Design the floor of a rooftop fan cabinet, 840 mm square. The datum is the floor's centre, with y towards the intake. Four corner posts stand inside its edge, each with 5 mm holes 25 mm from the cabinet's corner, 14 and 41 mm above the underside. A 49 kg blower stands on four springs with M6 feet at (±242.5, ±335); the worst carries 16.5 kg. It blows down through a 370 × 320 mm opening centred at (0, -174), round which a separate steel upstand, 22 mm high, is welded. Six M8 bolts with sealing washers under their heads, at x = ±310, y = -350, 0 and 350, hold the floor on packers to a base 4 mm below, where a foam seal runs round a 790 mm square. An M20 cable gland goes at (160, 270). Rain that gets in must leave outside that seal, against up to 100 Pa of suction. Yearly need: 300.

A tray with its edges turned up does three jobs at once: floor, lower rail of the cabinet and water tray. It is laser cut from 1.52 mm galvanised steel, folded to a 52 mm rim and powder coated.

The rim's 5.5 mm rivet holes are wider than the posts' 5 mm holes, to take up the scatter of the bends. Two rows 27 mm apart keep each post from rocking.

The four spring feet get 6 mm holes for clinched M6 studs, so nobody has to hold a nut below the floor. The gland's hole is 20.2 mm.

Four 12 mm drains sit at (±404, ±345). Their inner edges are at 398 mm, outside the seal's 395 mm, so water drops into the open gap and runs off over the base. 100 Pa can hold back 10 mm of water, which stays below both the rim and the 22 mm upstand.

The model, in CadQuery:

```python
"""Floor pan."""

import cadquery as cq

T_FRAME = 1.52
RIVET_CLEAR = 5.5
STUD_HOLE = 6
M8_HOLE = 9
SIZE = 840
RIM = 52
HALF = SIZE / 2
SEAM = 0.3
RIVET_X, RIVET_ROWS = HALF - 25, (14, 41)  # rows above the underside
BASE_BOLTS = [(x, y) for x in (-310, 310) for y in (-350, 0, 350)]
DRAIN_D, DRAINS = 12, [(x, y) for x in (-404, 404) for y in (-345, 345)]  # outside the foam seal: they run off over the base
SCROLL_W = 390
SCROLL_FRONT = 296
OUTLET_BACK = 44
SIDE_OUT = SCROLL_W / 2 + T_FRAME
OUTLET_IN = 10
AXIS_Y = -48
OUTLET_L = SCROLL_FRONT + OUTLET_BACK
OUTLET_Y = AXIS_Y + OUTLET_BACK - OUTLET_L / 2
OUTLET = (SCROLL_W - 2 * OUTLET_IN, OUTLET_L - 2 * OUTLET_IN)  # in the floor
MOUNT_OUT = 46
MOUNT_Y = 335
MOUNTS = [(x * (SIDE_OUT + MOUNT_OUT), y * MOUNT_Y) for x in (-1, 1) for y in (-1, 1)]
WIRE_HOLE, WIRE_AT = 20.2, (160, 270)
QUARTERS = (0, 90, 180, 270)


def tray(size, depth, t):
    """A square sheet with its face on z = 0 and four edges folded up."""
    edge = size / 2
    fold = (
        cq.Workplane("XZ")
        .moveTo(edge, depth)
        .lineTo(edge, 2 * t)
        .tangentArcPoint((-2 * t, -2 * t))
        .lineTo(edge - 3 * t, 0)
        .lineTo(edge - 3 * t, t)
        .lineTo(edge - 2 * t, t)
        .tangentArcPoint((t, t))
        .lineTo(edge - t, depth)
        .close()
        .extrude(edge - 2 * t, both=True)
    )
    # closes the corners to a seam
    wall = cq.Workplane().box(t, size - 2 * t - SEAM, depth - 2 * t, centered=(True, True, False))
    side = fold.union(wall.translate((edge - t / 2, 0, 2 * t)))

    part = cq.Workplane().box(size - 4 * t, size - 4 * t, t, centered=(True, True, False))
    for turn in QUARTERS:
        part = part.union(side.rotate((0, 0, 0), (0, 0, 1), turn))
    return part


def floor_holes(points, diameter):
    return cq.Workplane().pushPoints(points).circle(diameter / 2).extrude(T_FRAME)


floor = tray(SIZE, RIM, T_FRAME)

for plane in ("XZ", "YZ"):
    rivets = (
        cq.Workplane(plane)
        .pushPoints([(s * RIVET_X, z) for s in (-1, 1) for z in RIVET_ROWS])
        .circle(RIVET_CLEAR / 2)
        .extrude(HALF, both=True)
    )
    floor = floor.cut(rivets)

outlet = (
    cq.Workplane()
    .center(0, OUTLET_Y)
    .rect(*OUTLET)
    .extrude(T_FRAME)
    .edges("|Z")
    .fillet(T_FRAME)
)

result = (
    floor.cut(outlet)
    .cut(floor_holes(BASE_BOLTS, M8_HOLE))
    .cut(floor_holes([WIRE_AT], WIRE_HOLE))
    .cut(floor_holes(MOUNTS, STUD_HOLE))
    .cut(floor_holes(DRAINS, DRAIN_D))
)
```
